- Job: close the top of a pipetting head and hang the head from its lift slide.
- Datum: centre of the underside, front at -y.
- The slide is 8 mm thick and stands on top, centred on y = -12 mm, with M4 threads at x = 0 and ±30 mm.
- Four M5 lead screws pass at (±47, ±48), with nuts above and below.
- Two guide columns end at (±47, 0) in 4.99 mm spigots, 2.5 mm long, with M3 threads in their ends.
- Four springs, 14 mm wide, push up at (±47, ±15.5) with 24 to 42 N each.
- An encoder reader lies on top, flush with the edge at x = 59 mm, on M3 screws at x = 53, y = -39 and -24 mm. Its scale runs past at x = 60 mm.
- A cable mount takes an M3 screw at (24, -57).
- A motor moves up and down in front, from y = -67.4 mm outward.
- A crash pushes the head up with 320 N.
- 150 a year.

All the head's load passes through this plate into one narrow line, the foot of the slide. In a crash, take half of the 320 N at the rear lead screws, 56 mm behind the slide's rear face. A plate 118 mm wide and 6 mm thick then sees 160 x 56 / (118 x 6²/6) = 13 N/mm², so 6 mm of 6061-T6 is ample.

The outline, 118 x 132 mm, comes from what moves past it. It leaves 1 mm to the encoder's scale and 1.4 mm to the motor in front.

The columns align the head, so their seats are reamed to 5.01 mm, 3.2 mm deep, and the spigots do not touch bottom. The lead screws get 5.5 mm clearance holes, so that they do not fight the columns over position.

Pockets 15 mm wide and 2.5 mm deep keep the springs in place. Seats and pockets all open downward and are milled from that side. The columns' screws are countersunk in the top. The plate is anodised.

CAD program (CadQuery, mm):

```python
"""Crown plate."""

import cadquery as cq

CLEAR = {3: 3.4, 4: 4.5, 5: 5.5}
SUNK_D = 6.72
DEPTH = 232
BAND_Y = 119
BAND_W = 46
MID_Y = DEPTH / 2
SIDES = (-1, 1)
BLOCK_H = 13
CROSS_Y = BAND_Y + BAND_W / 2
SADDLE_T = 8
SLIDE_SCREWS = (-30, 0, 30)
SADDLE_Y = CROSS_Y - BLOCK_H
SLIDE_Y = SADDLE_Y - SADDLE_T - BLOCK_H
LOOP_Y = 59
HEAD_X = 92
HEAD_W = 118
HEAD_L = 132
PLATE_T = 6
ROD_X = 47
RODS = [(ROD_X, -48), (ROD_X, 48), (-ROD_X, 48), (-ROD_X, -48)]
COLUMNS = [(s * ROD_X, 0) for s in SIDES]
SPIGOT_SEAT = 5.01
SPIGOT_DEPTH = 3.2
PRELOADS, PRELOAD_ROOM, PRELOAD_SEAT = [(s * ROD_X, e * 15.5) for s in SIDES for e in SIDES], 15, 2.5
SCALE_Y = -31.5
READER, READER_SCREWS = (12, 22, 8), (-7.5, 7.5)
READER_X = (HEAD_W - READER[0]) / 2
EAR_L = 9
LOOP_ENDS = {"saddle": (HEAD_X - 10, LOOP_Y, (1, 0)), "shelf": (HEAD_X + 38, LOOP_Y, (1, 0)), "crown": (HEAD_X + 15, LOOP_Y, (-1, 0))}


def ear(name, x0=0, y0=0):
    """The screw of a loop's mount, in a plate whose origin lies at x0, y0."""
    x, y, (u, v) = LOOP_ENDS[name]
    return x - EAR_L * u - x0, y - EAR_L * v - y0


def head_blank(thickness):
    return (
        cq.Workplane("XY")
        .box(HEAD_W, HEAD_L, thickness, centered=(True, True, False))
        .edges("|Z")
        .fillet(8)
    )


plate = (
    head_blank(PLATE_T)
    .faces(">Z")
    .workplane(origin=(0, 0, PLATE_T))
    .pushPoints(RODS)
    .hole(CLEAR[5])
    # For ISO 10642 M3.
    .pushPoints(COLUMNS)
    .cskHole(CLEAR[3], SUNK_D, 90)
    .pushPoints([(x, SLIDE_Y - SADDLE_T / 2 - MID_Y) for x in SLIDE_SCREWS])
    .hole(CLEAR[4])
    .pushPoints([(READER_X, SCALE_Y + y) for y in READER_SCREWS])
    .hole(3)
    .pushPoints([ear("crown", HEAD_X, MID_Y)])
    .hole(3)
)

# Spigot seats and preload pockets, from the underside
plate = (
    plate.copyWorkplane(cq.Workplane("XY"))
    .pushPoints(COLUMNS)
    .circle(SPIGOT_SEAT / 2)
    .cutBlind(SPIGOT_DEPTH)
    .pushPoints(PRELOADS)
    .circle(PRELOAD_ROOM / 2)
    .cutBlind(PRELOAD_SEAT)
)

result = plate
```
